- Closes the gear case of a robot's right wheel drive and supports the outer ends of its shafts.
- Datum: wheel axle; x forward, y up, z outward from the case's wheel-side face.
- Case rim: z 19.3, wall 1.6; its outline is stretched round circles of radius 15.8 (axle), 13.9 at (50, 12), 13.6 (gear pins), 4.6 (pivot) and 3.4 (screws). Cover screws, 2.2: (14, 15.8), (32, −13.5), (62, 2.5).
- Gear pins, 2 diameter, ending at z 20.6: A (40.4, 1.3), B (26.8, 6.2), C (17.7, −4.9). Their gears end at z 9.4, 13.0 and 18.2.
- Axle gear: acetal, with a 5.6 bore open at z 18.2.
- Arm pivot: 3 mm pin at (61, −6), passing right through. The surrounding housing's wall is at z 23.4.
- Worst load: about 35 N sideways at pin C and at the axle gear's bore, at 0.45 N·m wheel torque.
- Moulded case and pins vary slightly in position.
- Greased inside; hair and dust outside. 100,000 a year.

The cover is a bearing as well as a lid. I choose PA6 because it runs well against the acetal axle gear and takes the pins' pressure.

A stub 5.48 mm in diameter enters the axle gear's bore. Over the 2.2 mm that engage, 35 N makes 2.9 MPa. Pin C sits in a round bore with about 2 mm of bearing length, so it sees some 9 MPa.

Three round bores would force the cover onto pins that never stand exactly right. Only C gets one; A and B end in slots that point to it, with 0.2 mm of room each way. Their bosses reach down to 0.15 mm from the gears and hold them endwise.

The plate is 1.2 mm thick, with a 0.8 mm step that laps into the rim against hair. A tube on the pivot runs out to z 23, leaving 0.4 mm to the housing.

The model, in CadQuery:

```python
"""Right arm cover. It is drawn as the left one, with x rearward, and mirrored at the end, which turns x forward."""

import cadquery as cq
from math import acos, atan2, cos, degrees, dist, radians, sin, tan


def polar(radius, angle, centre=(0, 0)):
    return centre[0] + radius * cos(radians(angle)), centre[1] + radius * sin(radians(angle))


def bearing_of(a, b):
    """The direction from a to b, in degrees."""
    return degrees(atan2(b[1] - a[1], b[0] - a[0]))


def between(a, from_a, b, from_b):
    """The point at these distances from a and b that lies right of the line from a to b."""
    span = dist(a, b)
    return polar(from_a, bearing_of(a, b) - degrees(acos((from_a**2 + span**2 - from_b**2) / (2 * from_a * span))), a)


DRAFT = 0.75
THIN = 2.0  # wall of the surrounding housing
SMALL_CLEAR = 2.5  # thread-forming, ST2.2
LAND, BORE_DRAFT = 2.8, 0.65  # a cored bore is true to size over its land, and drafted beyond
PINION, STEP_WHEEL = (0.6, 12, 0.3), (0.6, 36, -0.3)
FINAL_PINION, FINAL_WHEEL = (0.8, 14, 0.3), (0.8, 32, -0.3)
STEP_LONG = 7
FINAL_LONG = 8.6
GEAR_PIN = 2
END_PLAY = 0.15
CASE_WALL = 1.6
COVER = 1.2
SPIGOT = 0.8
PIN_STOP = 0.6
PIN_SLOT = 0.2  # in a cover, the gear pins before the last have so much room toward it and away from it
LEVELS = (2.4, 6.0, 9.6)  # the faces of the first, second and third gear


def apart(a, b):
    return a[0] * (a[1] + b[1]) / 2


def room_for(gear):
    """The case's outside radius round a gear."""
    return gear[0] * (gear[1] / 2 + 1 + gear[2]) + 0.8 + CASE_WALL


STAGE = apart(PINION, STEP_WHEEL)
MOTOR_ROOM = 13.9
TYRE_WIDE = 18
TRACK = 230
ARM_X = TRACK / 2 + TYRE_WIDE / 2 + 1  # the gear case's back
PIVOT = (-61, -6)
PIVOT_D = 3
AXLE_BORE = 5.6
HOUSING = (102.4, 150.4, -58, 53.5)
ARM_AT, ARM_DEPTH, ARM_PIN = (-50, 12), 19.3, 20
ARM_SCREWS = [(-14, 15.8), (-32, -13.5), (-62, 2.5)]
ARM_PINS = [polar(STAGE, -48, ARM_AT)]
ARM_PINS.append(polar(STAGE, 20, ARM_PINS[0]))
ARM_PINS.append(between(ARM_PINS[1], STAGE, (0, 0), apart(FINAL_PINION, FINAL_WHEEL)))
ARM_LONG = (STEP_LONG, STEP_LONG, FINAL_LONG)
TOP = ARM_DEPTH + COVER
CEILING = ARM_DEPTH - SPIGOT
PIVOT_TO = HOUSING[1] - THIN - 0.4 - ARM_X


def lean(height, draft=DRAFT):
    return abs(height) * tan(radians(draft))


def hull(rings, grow=0):
    """The outline of a band stretched round circles (x, y, radius)."""
    rings = [(x, y, r + grow) for x, y, r in rings]
    met = []
    for a in range(360):
        ring = max(rings, key=lambda c: c[0] * cos(radians(a)) + c[1] * sin(radians(a)) + c[2])
        if not met or ring != met[-1]:
            met.append(ring)
    if met[0] == met[-1]:
        met.pop()
    spans = list(zip(met, met[1:] + met[:1]))
    ways = [bearing_of(a, b) - degrees(acos((a[2] - b[2]) / dist(a[:2], b[:2]))) for a, b in spans]
    band = cq.Workplane("XY").moveTo(*polar(met[0][2], ways[0], met[0]))
    for (_, b), way, then in zip(spans, ways, ways[1:] + ways[:1]):
        middle = way + (then - way) % 360 / 2
        band = band.lineTo(*polar(b[2], way, b)).threePointArc(polar(b[2], middle, b), polar(b[2], then, b))
    return band.close()


def slot(d, at, toward, travel):
    """A slot of width d whose ends lie so far each way from a spot, on the line to another."""
    return cq.Workplane("XY").center(*at).slot2D(d + 2 * travel, d, bearing_of(at, toward))


def slab(shape, z0, z1, draft=DRAFT):
    """Extrudes an outline from z0 to z1; it narrows toward z1 by the draft."""
    solid = shape.extrude(abs(z1 - z0), taper=draft)
    if z1 < z0:
        solid = solid.mirror("XY")
    return solid.translate((0, 0, z0))


def turned(profile, spots):
    """Revolves a profile of (radius, z) about an upright axis at each spot."""
    solid = cq.Workplane("XZ").polyline(profile).close().revolve(360, (0, 0, 0), (0, 1, 0)).val()
    return cq.Workplane("XY").pushPoints(spots).eachpoint(lambda loc: solid.moved(loc), True)


def pegs(spots, d, z0, z1, draft=DRAFT):
    """Round bosses, or cored holes, of diameter d at z1; they widen toward z0 by the draft."""
    return turned([(0, z0), (d / 2 + lean(z1 - z0, draft), z0), (d / 2, z1), (0, z1)], spots)


def holes(spots, d, z0, z1, lead=0):
    """Plain holes from their mouth at z0 to z1, with a lead-in chamfer."""
    mouth = [(d / 2 + lead, z0), (d / 2, z0 + (lead if z1 > z0 else -lead))] if lead else [(d / 2, z0)]
    return turned([(0, z0), *mouth, (d / 2, z1), (0, z1)], spots)


def bores(spots, d, z0, z1, lead=0.3, land=LAND, draft=BORE_DRAFT):
    """Cored bores from their mouth at z0: true to size over a land at the far end."""
    inward, flare = 1 if z1 > z0 else -1, abs(z1 - z0) - land - lead
    mouth = d / 2 + lean(flare, draft)
    return turned([(0, z0), (mouth + lead, z0), (mouth, z0 + inward * lead), (d / 2, z1 - inward * land), (d / 2, z1), (0, z1)], spots)


def case_outline(grow=0):
    gears = [(*at, room_for(STEP_WHEEL)) for at in ARM_PINS]
    return hull([(0, 0, room_for(FINAL_WHEEL)), (*ARM_AT, MOTOR_ROOM), *gears, *[(*at, 3.4) for at in ARM_SCREWS], (*PIVOT, 4.6)], grow)


def gear_cover():
    """The plate that shuts a gear case: it laps into the rim, and takes the free ends of the gear pins, the last in a bore and the others in slots that point to it."""
    pin_end, bore = PIN_STOP + ARM_PIN + 0.1, GEAR_PIN + 0.05
    last = ARM_PINS[-1]
    cover = (
        slab(case_outline(), ARM_DEPTH, TOP, draft=2)
        .union(pegs(ARM_PINS, 2 * GEAR_PIN, TOP, pin_end + 0.9))
        .union(slab(case_outline(-CASE_WALL - 0.12), ARM_DEPTH, CEILING, draft=2))
    )
    for at, level, long in zip(ARM_PINS, LEVELS, ARM_LONG):
        mouth = level + long + END_PLAY
        if at != last:
            flare = 2 * lean(pin_end - LAND - mouth, BORE_DRAFT)
            cover = (
                cover.union(pegs([at], 2 * (GEAR_PIN + PIN_SLOT), ARM_DEPTH, mouth))
                .cut(slab(slot(bore, at, last, PIN_SLOT), pin_end - LAND, pin_end, draft=0))
                .cut(slab(slot(bore + flare, at, last, PIN_SLOT), mouth, pin_end - LAND, draft=BORE_DRAFT))
                .cut(slab(slot(bore + flare + 0.4, at, last, PIN_SLOT), mouth, mouth + 0.3, draft=45))
            )
        else:
            cover = cover.union(pegs([at], 2 * GEAR_PIN, ARM_DEPTH, mouth)).cut(holes([at], bore, mouth, pin_end, lead=0.2))
    return cover.cut(holes(ARM_SCREWS, SMALL_CLEAR, CEILING, TOP))


def journal(cover):
    """The stub in a cover on which the last gear's outer end runs."""
    radius, root = AXLE_BORE / 2 - 0.06, CEILING
    stub = turned([(0, root), (radius, root), (radius, root - LAND), (radius - 0.3, root - LAND - 0.3), (0, root - LAND - 0.3)], [(0, 0)])
    return cover.union(stub).cut(pegs([(0, 0)], 2.6, TOP, root - LAND + 1.2))


def make_left_arm_cover():
    return (
        journal(gear_cover())
        .union(pegs([PIVOT], 6.2, TOP, PIVOT_TO))
        .cut(bores([PIVOT], PIVOT_D + 0.15, PIVOT_TO, CEILING, lead=0.4))
    )


result = make_left_arm_cover().mirror("YZ")
```
